We need the curved wall of a fan housing, which gathers the air from the wheel and leads it up to a filter. The fan belongs to a cleanroom air shower and moves 585 m3/h against 800 Pa.

All sizes are from the shaft axis, seen from the motor. The wheel is 206 mm in diameter and 125 mm wide, and turns counter-clockwise at 2800 rpm. Two flat side plates of stainless 304 stand 160 mm apart. They reach 128 mm left, 148 right, 118 above and 230 below, where the fan's feet begin. Between 66 and 148 mm right they run on up to 208.3 mm, as the sides of the outlet. The wall must stay within them with a ledge left for joining. The outlet is an opening of 70 x 160 mm that lies between 72 and 142 mm right of the axis. It faces up and ends at 208.3 mm, under a flange.

The air has passed only a coarse filter. Plan for 600 a year, without a dedicated press tool.

Air joins the stream all the way round the wheel, so the passage has to widen toward the outlet. The gap to the wheel is 9 mm above, 19 left, 29 below and 39 right. I build this from three quarter arcs with inner radii of 112, 122 and 132 mm. Ordinary rolls can set plain radii one after another.

Past the narrowest point the strip drops toward the wheel and folds back up as the tongue, which parts the outlet from the start of the spiral. Its nose is rounded to 9.2 mm and stands 12 mm from the wheel. From there both sides of the outlet run straight up to 208.3 mm. The air leaves at 0.1625 m3/s / 0.0112 m2 = 14.5 m/s.

The wall is 160 mm wide throughout, so it unrolls to a plain laser-cut strip. It is 1.21 mm stainless 304, welded to the side plates at least 4.8 mm inside their edges. Only at the outlet's end is it flush with them, under the flange.

The part in FreeCAD (millimetres):

```python
"""Fan scroll. Three arcs that open by one step in each quarter turn, from the tongue to the outlet."""

import FreeCAD as App
import Part
from FreeCAD import Vector

SKIN = 1.21
PLATE = 2.66
RAIL = 50
LOW_SEAM = 581
FAN_DECK_Z = LOW_SEAM - RAIL / 2
FAN_Z = 340
SCROLL_W, SCROLL_STEP, SCROLL_OUT, SCROLL_FLAT, TONGUE_SWEEP, TONGUE_RAMP, TONGUE_R = 160, 10, 142, 10, 30, 27, 8
OUTLET_IN = 72
OUTLET_SET = 7
FAN_SAG = 2  # the fan stands on rubber mounts, and a foam gasket presses on its outlet; it is drawn unloaded, and settles by this
OUTLET_TOP = FAN_DECK_Z - OUTLET_SET + FAN_SAG - PLATE - FAN_Z


def sheet_section(points, t, radii):
    """The section of a bent sheet. The points are the sharp corners of one face, and the metal lies to their left."""
    points = [Vector(x, y, 0) for x, y in points]
    ways = [(b - a).normalize() for a, b in zip(points, points[1:])]
    lefts = [Vector(-w.y, w.x, 0) for w in ways]
    sides = []
    for face in (0, t):
        side = []
        last = points[0] + lefts[0] * face
        for k, corner in enumerate(points[1:-1]):
            inner = radii[k]
            reach = inner + t if ways[k].cross(ways[k + 1]).z > 0 else -inner
            middle = (lefts[k] + lefts[k + 1]).normalize()
            centre = corner + middle * (reach / middle.dot(lefts[k]))
            arc = [centre + way * (face - reach) for way in (lefts[k], middle, lefts[k + 1])]
            side.append(Part.LineSegment(last, arc[0]).toShape())
            side.append(Part.Arc(*arc).toShape())
            last = arc[2]
        side.append(Part.LineSegment(last, points[-1] + lefts[-1] * face).toShape())
        sides.append(side)
    start, end = [Part.LineSegment(points[k], points[k] + lefts[k] * t).toShape() for k in (0, -1)]
    return Part.Face(Part.Wire(sides[0] + [end] + sides[1][::-1] + [start]))


def fold(points, t, length, radii):
    """A length of bent sheet, half of it to each side of the XZ plane."""
    section = sheet_section(points, t, radii).translated(Vector(0, 0, -length / 2))
    return section.extrude(Vector(0, 0, length)).rotated(Vector(0, 0, 0), Vector(1, 0, 0), 90)


right, bottom, left, top = (SCROLL_OUT - k * SCROLL_STEP for k in range(4))
corners = [(right, OUTLET_TOP), (right, -bottom), (-left, -bottom), (-left, top), (OUTLET_IN - TONGUE_RAMP, top), (OUTLET_IN, top - TONGUE_RAMP), (OUTLET_IN, OUTLET_TOP)]
scroll = fold(corners, SKIN, SCROLL_W, (right - SCROLL_FLAT, bottom - SCROLL_FLAT, left - SCROLL_FLAT, TONGUE_SWEEP, TONGUE_R))

result = scroll
Part.show(result)
```
